This is the rear half of a quadcopter's frame, 300 a year, carrying two arms, the battery and a 130 × 70 mm power board. The datum is the hopper's axis, level with the body's underside. Each arm root enters 180 mm to the side, 191 mm back and 30 mm up, pointing 25.5° rearward of square; its 39.8 mm shank, with flats 18.5 mm above and below its axis, narrows to a 34 mm tail, reaches 62 mm in and takes M5 bolts 14 and 34 mm in. Two rails, 25 × 50 mm, lie at ±110.5 mm, 10 mm up, and end 139 mm back; M5 bolts at ±115.5 mm, 96.5 and 131.5 mm back, also hold the legs. The battery, 199 × 100 mm and 4.7 kg, stands from 186 to 286 mm back in a well open to rain. The battery's socket, 28 mm wide and sealed with foam, stands in a notch in the well's front wall. A deck on six M4 screws covers the rest, and under it a 5 mm aluminium spar joins the two arm roots. Two antennas with 6.35 mm threads hang from the floor at ±146 mm, 156 mm back. The hopper fills everything up to 76 mm back. Each rotor lifts 147 N, 512 mm outside its socket's face.

The arms govern this part. About the root's tail, 147 N × 569 mm = 84 N m puts 1.5 and 0.8 kN into the two bolts, and so 2.2 kN onto the tail. A rib there bears on about 3 × 34 mm, which is 21 MPa if nothing else helps.

Glass-filled nylon takes that, and moulding forms saddles, bosses and pockets in one piece. Most walls are 3 mm with 1° of draft, and the inside corners between walls have a 1.5 mm radius.

- The rails lie on a grid of 3 mm ribs, which spreads the bolts' load into the walls.
- Bolt holes are sized for metal sleeves, because bare nylon would creep under the heads.
- A bulkhead separates the wet battery well from the board. The ribs under the battery part the well into five bays, and each has an 8 mm drain of its own. With holes in the middle three alone, the two outer bays would hold water 6 mm deep, up to the battery's underside. 2.5 mm weep holes drain most of the rest, though not the small pockets between the ribs under rails and roots.
- The sockets are bored after moulding, so both arms line up.

The model, in FreeCAD:

```python
"""Rear body. The origin lies on the hopper's axis, 373 mm below the body's underside; x points left, y back and z up."""

import math
import FreeCAD as App
import Part
from FreeCAD import Vector

ROOT_X = 180
ROOT_Y = 191
SWEEP = 25.5
REAR_Z = 403
ARM_D = 40
SHANK_LENGTH = 62
SHANK_FLAT = 18.5
STEM_BOLTS = (-14, -34)
TAIL_D = 34
TAIL_FROM = -42
TAIL_SEAT = -57
STEM_SEAT = -29
STEM_SEAT_D = 16
LIMITER_HOLE = 8.2
STEM_SPACER_HOLE = 7.97
WALL = 3
DRAFT = 1
RIB_DRAFT = 0.6
CORNER_R = WALL / 2
ROOT_R = 0.8
SMALL_ROOT_R = 0.5
SOCKET_HALF, SOCKET_HIGH, SOCKET_PAD = 28, 30, 52
REAR_TOP = REAR_Z + SOCKET_HIGH
PAD_Z = REAR_Z - SOCKET_HIGH
BAY_Y, SIDE_X = 84, 131  # the hopper's bay between the two bodies; their side walls
WING_SCREWS = [(136, 205), (139, 146.5)]
PILLAR_HOLE = 55
REAR_SCREWS = [(s * x, y) for s in (1, -1) for x, y in [*WING_SCREWS, (80, 96)]]
RAIL_X = 110.5
RAIL_W = 25
RAIL_H = 50
RAIL_END = 139
BOLT_X, BOLT_HALF = 115.5, 17.5  # the bolts through rail, body and leg bracket
RAIL_SEAT = REAR_TOP - RAIL_H
SEAT_RIB = 3
STRINGER_X = 95.5
ANTENNA = (146, 156)
BATTERY_Y = 236
BATTERY_W = 199
BATTERY_L = 100
BATTERY_Z = 382
BATTERY_CORNER = 14
BOARD_Y = 132
BOARD_Z = 384
BOARD_SCREWS = [(x, y) for x in (60, -60) for y in (30, -30)]
SOCKET_SCREWS = [(18, 194), (-18, 194)]
SOCKET_HALF_W, WEEP_HOLES = 14, [(30, 100), (30, 132), (30, 174), (118, 160), (-118, 160)]
LEG_Y = 114


def tan(degrees):
    return math.tan(math.radians(degrees))


def polar(r, degrees):
    return r * math.cos(math.radians(degrees)), r * math.sin(math.radians(degrees))


def along_arm(u, v):
    """A point of the front left socket in plan: u out along the arm, v toward the side that it folds to."""
    return ROOT_X + polar(u, -SWEEP)[0] + polar(v, 90 - SWEEP)[0], -ROOT_Y + polar(u, -SWEEP)[1] + polar(v, 90 - SWEEP)[1]


def both_sides(half):
    """A whole outline from its +x half."""
    return [*half, *[(-x, y) for x, y in half[::-1] if x]]


def rectangle(x0, x1, y0, y1):
    return [(x0, y0), (x1, y0), (x1, y1), (x0, y1)]


def shrunk(outline, by):
    """An anticlockwise outline with each side moved in."""
    sides = []
    for (ax, ay), (bx, by_) in zip(outline, outline[1:] + outline[:1]):
        length = math.hypot(bx - ax, by_ - ay)
        nx, ny = (ay - by_) / length, (bx - ax) / length
        sides.append((nx, ny, nx * ax + ny * ay + by))
    return [((c * e - b * f) / (a * e - b * d), (a * f - c * d) / (a * e - b * d)) for (a, b, c), (d, e, f) in zip(sides[-1:] + sides[:-1], sides)]


def drafted(outline, z0, z1, lean=DRAFT, wall=0.0, past=1.0):
    """An extrusion from z0 to z1 whose sides lean in. With wall: the room inside it, open at z0."""
    way = math.copysign(1, z1 - z0)
    rings = []
    for deep in (-past * bool(wall), abs(z1 - z0) - wall):
        ring = shrunk(outline, deep * tan(lean) + wall * math.hypot(1, tan(lean)))
        rings.append([Vector(x, y, z0 + way * deep) for x, y in ring])
    sides = [[rings[0][k - 1], rings[0][k], rings[1][k], rings[1][k - 1]] for k in range(len(outline))]
    faces = [Part.Face(Part.makePolygon(points + points[:1])) for points in rings + sides]
    return Part.Solid(Part.Shell(faces))


def boss(x, y, z0, z1, d, lean=RIB_DRAFT):
    """A drafted pin from its root at z0 to z1, where it is d across."""
    height = abs(z1 - z0)
    return Part.makeCone(d / 2 + height * tan(lean), d / 2, height, Vector(x, y, z0), Vector(0, 0, z1 - z0))


def cored(x, y, z0, z1, d):
    """A moulded hole from its mouth at z0 to z1, d across at half depth."""
    return boss(x, y, z0, z1, d - abs(z1 - z0) * tan(RIB_DRAFT))


def bore(x, y, z0, z1, d):
    return Part.makeCylinder(d / 2, z1 - z0, Vector(x, y, z0))


def rod(u0, u1, d):
    """A cylinder along an arm's axis."""
    return Part.makeCylinder(d / 2, u1 - u0, Vector(u0, 0, 0), Vector(1, 0, 0))


def rib(a, b, z0, z1, t):
    """A drafted rib from a to b in plan, t thick at its root z0."""
    nx, ny = polar(t / 2, math.degrees(math.atan2(b[1] - a[1], b[0] - a[0])) + 90)
    return drafted([(a[0] - nx, a[1] - ny), (b[0] - nx, b[1] - ny), (b[0] + nx, b[1] + ny), (a[0] + nx, a[1] + ny)], z0, z1, RIB_DRAFT)


def shared_edges(shape):
    """The edges between two faces, each with its middle and these faces."""
    sides = {}
    for face in shape.Faces:
        for edge in face.Edges:
            sides.setdefault(edge.hashCode(), (edge, []))[1].append(face)
    return [(edge, edge.valueAt((edge.FirstParameter + edge.LastParameter) / 2), faces) for edge, faces in sides.values() if len(faces) == 2]


def normals(point, faces):
    return [face.normalAt(*face.Surface.parameter(point)).normalize() for face in faces]


def corners(solid, way):
    """The edges at which a solid's faces meet in an inside (1) or an outside (-1) corner."""
    found = []
    for edge, middle, faces in shared_edges(solid):
        n0, n1 = normals(middle, faces)
        if n0.cross(n1).Length > 0.3 and solid.isInside(middle + (n0 - n1) * 0.05, 1e-6, False) == (way > 0):
            found.append(edge)
    return found


def roots(room, features, high):
    """The corners that features have made with the room and with each other, below a height."""
    places = []
    for feature in features:
        box = feature.BoundBox
        box.enlarge(0.01)
        places.append((box, feature.Shells[0], Part.Compound(feature.Edges)))
    found = []
    for edge, middle, faces in shared_edges(room):
        near = [(shell, edges) for box, shell, edges in places if box.isInside(middle)]
        if middle.z >= high or not near:
            continue
        point = Part.Vertex(middle)
        if not any(point.distToShape(shell)[0] < 1e-3 for shell, edges in near):
            continue
        if any(point.distToShape(edges)[0] < 1e-3 for shell, edges in near):
            continue
        n0, n1 = normals(middle, faces)
        if n0.cross(n1).Length > 0.3:
            found.append(edge)
    return found


def placed(shapes, places):
    return [shape.transformed(place.toMatrix()) for place in places for shape in shapes]


ARMS = [App.Placement(Vector(sx * ROOT_X, ROOT_Y, REAR_Z), App.Rotation(Vector(0, 0, 1), SWEEP if sx > 0 else 180 - SWEEP)) for sx in (1, -1)]
ON_SIDE = App.Placement(Vector(0, 0, 0), App.Rotation(Vector(1, 1, 1), 120))  # x to y, y to z, z to x
SOCKET_FRONT, SOCKET_REAR = along_arm(-1, -SOCKET_HALF), along_arm(-1, SOCKET_HALF)
WING = [SOCKET_FRONT, SOCKET_REAR, (SIDE_X, SOCKET_REAR[1] + (SOCKET_REAR[0] - SIDE_X) * tan(SWEEP)), (SIDE_X, -BAY_Y)]
REAR_SHOULDERS = both_sides([(x, -y) for x, y in WING[::-1]])
BATTERY = both_sides([(BATTERY_W / 2, BATTERY_Y - BATTERY_L / 2), (BATTERY_W / 2, BATTERY_Y + BATTERY_L / 2 - BATTERY_CORNER), (BATTERY_W / 2 - BATTERY_CORNER, BATTERY_Y + BATTERY_L / 2)])
FRAME_BOLTS = [(sx * BOLT_X, LEG_Y + d) for sx in (1, -1) for d in (BOLT_HALF, -BOLT_HALF)]
RAIL_WINDOWS = [(s * RAIL_X - RAIL_W / 2 - 0.3, s * RAIL_X + RAIL_W / 2 + 0.3) for s in (1, -1)]


def saddles(arms):
    """What an arm's root lies in: two ribs, each with a boss for a bolt, and a deep one under its tail."""
    pieces = []
    for u in STEM_BOLTS:
        seat = rib((u, -SOCKET_HALF - 6), (u, SOCKET_HALF + 6), -SOCKET_HIGH + 1, -4, 3.4)
        seat = seat.cut(rod(TAIL_FROM, 0, ARM_D))
        pieces += seat.fuse(boss(u, 0, -SOCKET_HIGH + 1.5, -SHANK_FLAT, 14.5)).Solids
    tail = rib((TAIL_SEAT, -SOCKET_HALF - 6), (TAIL_SEAT, SOCKET_HALF + 6), -90, -4, 4.6)
    pieces += tail.cut(rod(-SHANK_LENGTH, TAIL_FROM, TAIL_D + 0.1)).Solids
    return placed(pieces, arms)


def socket_pads(arms):
    """What the roots' collars bear on."""
    return placed([Part.makeCone(SOCKET_PAD / 2 + 1.5, SOCKET_PAD / 2, 2.5, Vector(-2.5, 0, 0), Vector(1, 0, 0))], arms)


def stem_bolt_holes(arms):
    """The roots' bolts go right through the floor, from spot faces under it."""
    holes = []
    for u in STEM_BOLTS:
        holes.append(bore(u, 0, -SOCKET_HIGH - 1, STEM_SEAT, STEM_SEAT_D))
        holes.append(bore(u, 0, -SOCKET_HIGH - 1, 1 - SHANK_FLAT, STEM_SPACER_HOLE))
    return placed(holes, arms)


def rail_seats():
    """The grids that the rails lie on: ribs across, which end in the walls, ribs along, and the bolts' bosses."""
    across = [rib((s * STRINGER_X, LEG_Y + d), (s * (SIDE_X - 2), LEG_Y + d), PAD_Z + 1, RAIL_SEAT, SEAT_RIB) for s in (1, -1) for d in (BOLT_HALF, 0, -BOLT_HALF)]
    along = [rib((s * x, BAY_Y + 2), (s * x, end), PAD_Z + 1, RAIL_SEAT, SEAT_RIB) for s in (1, -1) for x, end in ((BOLT_X, LEG_Y + BOLT_HALF + 3), (RAIL_X - 10, RAIL_END - 1))]
    return across + along + [boss(x, y, PAD_Z + 1, RAIL_SEAT, 13) for x, y in FRAME_BOLTS]


def socket_bores(arms):
    return placed([rod(-6, 1, ARM_D)], arms)


def side_ribs(pockets, outline):
    """The ribbed blocks on a body's sides over the legs; pockets and outline are in y and z."""
    cores = []
    for pocket in pockets:
        core = drafted(pocket, SIDE_X + 6, SIDE_X - 4)
        cores.append(core.makeFillet(ROOT_R, [e for e in core.Edges if e.BoundBox.ZLength > 1]))
    block = drafted(outline, SIDE_X - 3.5, SIDE_X + 6).cut(cores)
    return placed([block, block.mirror(Vector(0, 0, 0), Vector(0, 0, 1))], [ON_SIDE])


def pocket_floors(part):
    """The edges round the floors of the pockets between the side ribs."""
    floors = [f for f in part.Faces if isinstance(f.Surface, Part.Plane) and SIDE_X - 1.5 < abs(f.CenterOfMass.x) < SIDE_X + 0.2 and f.Area < 200]
    return [edge for face in floors for edge in face.Edges]


def grid_pockets(y0):
    return [rectangle(y0 + 2 + 9.3 * i, y0 + 9.3 * (i + 1), z0, z1) for i in range(3) for z0, z1 in ((PAD_Z + 10, PAD_Z + 25), (PAD_Z + 27, PAD_Z + 42), (PAD_Z + 44, PAD_Z + 56))] + [rectangle(y0 + 2, y0 + 27.9, PAD_Z + 3, PAD_Z + 8)]


def cover_pillars(points, top):
    """Pillars for a cover's screws, and their cored holes, which take heat-set inserts."""
    profile = [(0, 1), (2.5, 1), (2.5, -6), (2.06, -PILLAR_HOLE), (0, -PILLAR_HOLE), (0, 1)]
    hole = Part.Face(Part.makePolygon([Vector(r, 0, h) for r, h in profile])).revolve(Vector(0, 0, 0), Vector(0, 0, 1), 360)
    pillars = []
    for x, y in points:
        pillar = boss(x, y, top - 70, top + 2, 8.6 - 4 * tan(0.55), 0.55)  # 8.6 across at the top of the body
        if (abs(x), y) == WING_SCREWS[1]:
            pillar.rotate(Vector(x, y, 0), Vector(0, 0, 1), -90)  # the cone's seam lies in the wall
        pillars.append(pillar)
    return pillars, [hole.translated(Vector(x, y, top)) for x, y in points]


def rear_hull():
    hull = drafted(REAR_SHOULDERS, REAR_TOP, PAD_Z)
    return hull.fuse(drafted(shrunk(BATTERY, -5.2), REAR_TOP, PAD_Z, 0.5)).removeSplitter().Solids[0]


def rear_rooms():
    """The rooms in the hull, with their corners rounded, all but those of their open tops."""
    electrics = drafted(REAR_SHOULDERS, REAR_TOP, PAD_Z, DRAFT, WALL)
    # a bulkhead keeps the battery's well, which is open to the rain, from the electrics
    electrics = electrics.cut(drafted(shrunk(BATTERY, -2.2 - WALL * 5 / 6), REAR_TOP + 2, PAD_Z, -0.5))
    well = drafted(shrunk(BATTERY, -2.2), REAR_TOP + 1, PAD_Z + WALL, 0.5)
    rooms = []
    for solid in electrics.Solids + [well]:
        edges = [e for e in corners(solid, -1) if e.BoundBox.ZMin < REAR_TOP]
        rooms += solid.makeFillet(CORNER_R, edges).Solids
    return Part.Compound(rooms)


def rail_notches():
    return [drafted(rectangle(x0 - 0.4, x1 + 0.4, BAY_Y - 5, BAY_Y + 6), REAR_TOP + 1, REAR_TOP - RAIL_H, 0.5) for x0, x1 in RAIL_WINDOWS]


def rear_moulding():
    pillars, insert_holes = cover_pillars(REAR_SCREWS, REAR_TOP)
    floor, front = PAD_Z + WALL, BATTERY_Y - BATTERY_L / 2

    room = rear_rooms()
    stringers = [rib((x, BAY_Y + 1), (x, front - 3), floor - 1, floor + 20, 2.8) for x in (STRINGER_X, -STRINGER_X)]  # they take the rails' bolts to the end walls
    floor_ribs = [rib((-STRINGER_X, y), (STRINGER_X, y), floor - 1, floor + 4, 2) for y in (BOARD_Y - 16, BOARD_Y + 16)]
    battery_ribs = [rib((x, front - 3), (x, front + BATTERY_L + 3), floor - 1, BATTERY_Z, 2.2) for x in (-75, -40, 40, 75)]  # the battery stands on these
    bosses = [boss(x, BOARD_Y + y, floor - 1, BOARD_Z, 6.5) for x, y in BOARD_SCREWS] + [boss(x, y, floor - 1, BATTERY_Z + 1, 6.5) for x, y in SOCKET_SCREWS]
    for features in (stringers, floor_ribs, battery_ribs + bosses, saddles(ARMS), pillars, rail_seats()):
        room = room.cut(features[0].multiFuse(features[1:]).removeSplitter())
        room = room.makeFillet(ROOT_R, roots(room, features, REAR_TOP - 1))

    hull = rear_hull()
    part = hull.makeFillet(CORNER_R, corners(hull, 1))
    blocks = side_ribs(grid_pockets(94) + [[(124, PAD_Z + 33), (130.5, PAD_Z + 56), (124, PAD_Z + 56)]], [(94, PAD_Z + 0.2), (124, PAD_Z + 0.2), (124, PAD_Z + 24), (133.5, REAR_TOP - 1.8), (94, REAR_TOP - 1.8)])
    part = part.multiFuse(socket_pads(ARMS) + blocks)
    part = part.makeFillet(SMALL_ROOT_R, pocket_floors(part))
    part = part.cut(room)

    holes = insert_holes + rail_notches()
    holes.append(drafted(rectangle(-SOCKET_HALF_W - 0.7, SOCKET_HALF_W + 0.7, front - 9, front + 1), REAR_TOP + 1, BATTERY_Z + 1, 0.5))  # for the battery socket
    holes += [bore(x, y, PAD_Z - 1, REAR_TOP - RAIL_H + 1, LIMITER_HOLE) for x, y in FRAME_BOLTS]
    holes += [cored(x, BOARD_Y + y, BOARD_Z + 1, PAD_Z + 2, 2.3) for x, y in BOARD_SCREWS] + [cored(x, y, BATTERY_Z + 2, PAD_Z + 2, 2.3) for x, y in SOCKET_SCREWS]
    holes += [bore(s * ANTENNA[0], ANTENNA[1], PAD_Z - 1, floor + 1, 6.5) for s in (1, -1)]
    holes += [bore(x, BATTERY_Y + 35, PAD_Z - 1, floor + 1, 8) for x in (-88, -58, 0, 58, 88)] + [bore(x, y, PAD_Z - 1, floor + 1, 2.5) for x, y in WEEP_HOLES]  # drains, one in each bay between the battery's ribs
    return part.cut(holes)


part = rear_moulding()
part = part.cut(socket_bores(ARMS) + stem_bolt_holes(ARMS))
refined = part.removeSplitter()

result = refined if refined.isValid() else part
Part.show(result)
```
